- Holds a cable conduit on a robot's turret, just before it loops across to the moving arm.
- Turret: a flat pad, 54 long and 36 wide, with two M8 threads in line along it, 24 apart. It stands about 8 above the deck, which is clear for 18 on each side of it. Datum: the rear thread, at pad height.
- A bought block clamp, 30 × 71 and 58 high, must sit 84 forward of the datum and 50 above the pad. Its bore points forward along the line of the threads. Two M6 screws, 52 apart across that line, pass through it from above.
- The conduit flexes with every arm movement; allow a pull of 200 N along the bore if it snags.
- Oil mist and dust.
- One per robot, 1,500 robots a year.

The clamp has to stand off the pad and forward of it, so the natural form is a Z: a foot, a riser and a shelf. One strip of S355, 6 thick, laser-cut and bent twice at 90° with inner radii of 10, makes it without a weld that could crack as the conduit works.

The strip is 72 wide because the clamp is 71 long across it, and its screws need metal on both sides. That width also makes it stiff. A 200 N pull acts 29 above the shelf, about 73 over the foot, which gives 15 N m. At a screw hole that falls on 63 × 6² / 6 = 378 mm³, or 40 MPa.

The shelf is tapped M6 right through its 6 thickness, six threads, so there are no nuts to hold underneath. The foot has two 9 holes for the M8 screws, and overhangs the pad by 18 on each side, above the deck. Powder coat keeps rust off.

The model, in build123d:

```python
"""Shoulder bracket: x forward, z up from the pad. The origin is the foot's rear end; the brief's datum, the rear thread, is at x = 12."""

import math
from collections import namedtuple
from build123d import *

LEAD_IN = 0.8
PITCH = {3: 0.5, 4: 0.7, 5: 0.8, 6: 1, 8: 1.25, 10: 1.5, 12: 1.75, 16: 2, 20: 2.5}
CLEARANCE = {3: 3.4, 4: 4.5, 5: 5.5, 6: 6.6, 8: 9, 10: 11, 12: 13.5, 16: 17.5, 20: 22}
Clamp = namedtuple("Clamp", "d width length height screws")
TRUNK_CLAMP = Clamp(27, 30, 71, 58, [(0, -26), (0, 26)])
CONDUIT_BLOCK, HARNESS_CLAMP = TRUNK_CLAMP._replace(d=38), TRUNK_CLAMP._replace(d=23)
BRANCH_CLAMP = Clamp(19, 30, 59, 42, [(0, -20), (0, 20)])
WAYS = {"+X": ((1, 0, 0), (0, 1, 0)), "-X": ((-1, 0, 0), (0, 1, 0)), "+Y": ((0, 1, 0), (1, 0, 0)), "-Y": ((0, -1, 0), (1, 0, 0)), "+Z": ((0, 0, 1), (1, 0, 0)), "-Z": ((0, 0, -1), (1, 0, 0))}


def facing(way, x=0.0, y=0.0, z=0.0):
    """The place of a face that looks that way."""
    return Plane((x, y, z), x_dir=WAYS[way][1], z_dir=WAYS[way][0]).location


def spun(points, at=Location()):
    """A solid of revolution about z through corners (r, z), or (r, z, radius) where one is rounded."""
    with BuildPart() as part:
        with BuildSketch(Plane.XZ) as sketch:
            with BuildLine():
                Polyline([p[:2] for p in points], close=True)
            make_face()
            for r, z, radius in (p for p in points if len(p) == 3):
                fillet(sketch.vertices().sort_by_distance((r, z, 0))[0], radius)
        revolve(axis=Axis.Z)
    return at * part.part


def rod(d, z0, z1, at=Location(), bore=0):
    return spun([(bore / 2, z0), (d / 2, z0), (d / 2, z1), (bore / 2, z1)], at)


Seat = namedtuple("Seat", "at d height inner fit free reach points", defaults=(0, False, False, 0, ((0, 0),)))
Flat = namedtuple("Flat", "at w h height")
Rim = namedtuple("Rim", "at d keep height behind", defaults=(False,))  # a ring face round what is kept; behind: on a flange's far side
Port = namedtuple("Port", "at points length thread", defaults=(11,))  # a grease or fixture hole, closed by a taper plug M10 x 1
Slot = namedtuple("Slot", "at length w height")
Tapped = namedtuple("Tapped", "at points size depth drilled reach", defaults=(0, 0))
DRILL_POINT = math.tan(math.radians(20)) / 2
Drilled = namedtuple("Drilled", "at points d depth reamed reach point", defaults=(False, 0, DRILL_POINT))


def drill_depth(hole):
    return hole.drilled or hole.depth + 3 * PITCH[hole.size]


def cutter(cut):
    """The room that a feature takes out, one solid for each of its places."""
    if isinstance(cut, Flat):
        return [cut.at * Solid.make_box(cut.w, cut.h, cut.height, Plane((-cut.w / 2, -cut.h / 2, 0)))]
    if isinstance(cut, Slot):
        with BuildPart() as slot:
            with BuildSketch():
                SlotOverall(cut.length, cut.w)
            extrude(amount=cut.height)
        return [cut.at * slot.part]
    if isinstance(cut, Rim):
        return [rod(cut.d, 0, cut.height, cut.at, cut.keep)]
    if isinstance(cut, Port):
        tool = spun([(0, 3), (5, 3), (5, -cut.thread), (4.5, -cut.thread), (4.5, -cut.length), (0, -cut.length - 9 * DRILL_POINT)])
    elif isinstance(cut, Seat):
        r, h = cut.d / 2, cut.height
        mouth = [(r, h - LEAD_IN), (r + LEAD_IN + 0.2, h + 0.2), (0, h + 0.2)] if cut.fit else [(r, h), (0, h)]
        tool = spun([(0, 0), (r, 0), *mouth])
    elif isinstance(cut, Tapped):
        r, core, deep = cut.size / 2, (cut.size - PITCH[cut.size]) / 2, drill_depth(cut)
        tool = spun([(0, 0.1), (r, 0.1), (r, -cut.depth), (core, -cut.depth), (core, -deep), (0, -deep - 2 * core * DRILL_POINT)])
    else:
        tool = spun([(0, 0.1), (cut.d / 2, 0.1), (cut.d / 2, -cut.depth), (0, -cut.depth - cut.d * cut.point)])
    return [cut.at * Pos(x, y) * tool for x, y in cut.points]


def machine(cuts):
    """Cuts the features out of the part that is being built: faces and seats in turn, then all holes."""
    for cut in cuts:
        if isinstance(cut, (Seat, Flat, Rim, Slot)):
            add(cutter(cut), mode=Mode.SUBTRACT, clean=False)
    holes = [tool for cut in cuts if isinstance(cut, (Tapped, Drilled, Port)) for tool in cutter(cut)]
    if holes:
        add(holes, mode=Mode.SUBTRACT, clean=False)


def down(depth):
    return Pos(0, 0, -depth)


def up(height):
    return Pos(0, 0, height)


OVER = Rot(180, 0, 0)
STRAP_SCREWS, ABREAST = [(12, 0), (36, 0)], [(16, -12), (16, 12)]
Strap = namedtuple("Strap", "t r width legs turns screws clamp bulkheads", defaults=(None, ()))
BULKHEAD_HOLE = 20.5
SADDLE = Strap(6, 10, 26, (53, 18, 33), (90, -90), STRAP_SCREWS)
SHOULDER_BRACKET = SADDLE._replace(width=72, clamp=(CONDUIT_BLOCK, Pos(17, 0, SADDLE.t)))
ELBOW_BRACKET = Strap(6, 10, 46, (200, 138), (90,), STRAP_SCREWS, (HARNESS_CLAMP, Pos(102, 0) * Rot(0, 0, 90) * OVER), (176, 132))
MOTOR_BRACKET = Strap(8, 15, 48, (39, 315), (90,), ABREAST, (BRANCH_CLAMP, Pos(285, 0) * Rot(0, 0, 90) * OVER))
STRAPS = {"Harness saddle": SADDLE, "Shoulder bracket": SHOULDER_BRACKET, "Elbow bracket": ELBOW_BRACKET, "Motor bracket": MOTOR_BRACKET}


def bend_centre(strap, turn):
    return strap.t + strap.r if turn > 0 else -strap.r


def strap_legs(strap):
    """The place where each leg's underside starts."""
    places = [Location()]
    for leg, turn in zip(strap.legs, strap.turns):
        pivot = bend_centre(strap, turn)
        places.append(places[-1] * Pos(leg, 0, pivot) * Rot(0, -turn, 0) * down(pivot))
    return places


def clamp_seat(strap):
    return strap_legs(strap)[-1] * strap.clamp[1]


def clamp_threads(strap):
    return [Tapped(clamp_seat(strap), strap.clamp[0].screws, 6, strap.t + 2)] if strap.clamp else []


strap = STRAPS["Shoulder bracket"]

places = strap_legs(strap)
with BuildPart() as part:
    for at, leg, turn in zip(places, strap.legs, (*strap.turns, 0)):
        add(at * Solid.make_box(leg, strap.width, strap.t, Plane((0, -strap.width / 2, 0))))
        if turn:
            end = Face.make_rect(strap.width, strap.t, Plane(facing("+X", leg, 0, strap.t / 2)))
            add(at * Solid.revolve(end, abs(turn), Axis((leg, 0, bend_centre(strap, turn)), (0, -turn, 0))))
    machine([Drilled(up(strap.t), strap.screws, CLEARANCE[8], strap.t + 1), Drilled(up(strap.t), [(x, 0) for x in strap.bulkheads], BULKHEAD_HOLE, strap.t + 1)])
    machine(clamp_threads(strap))

result = part.part
```
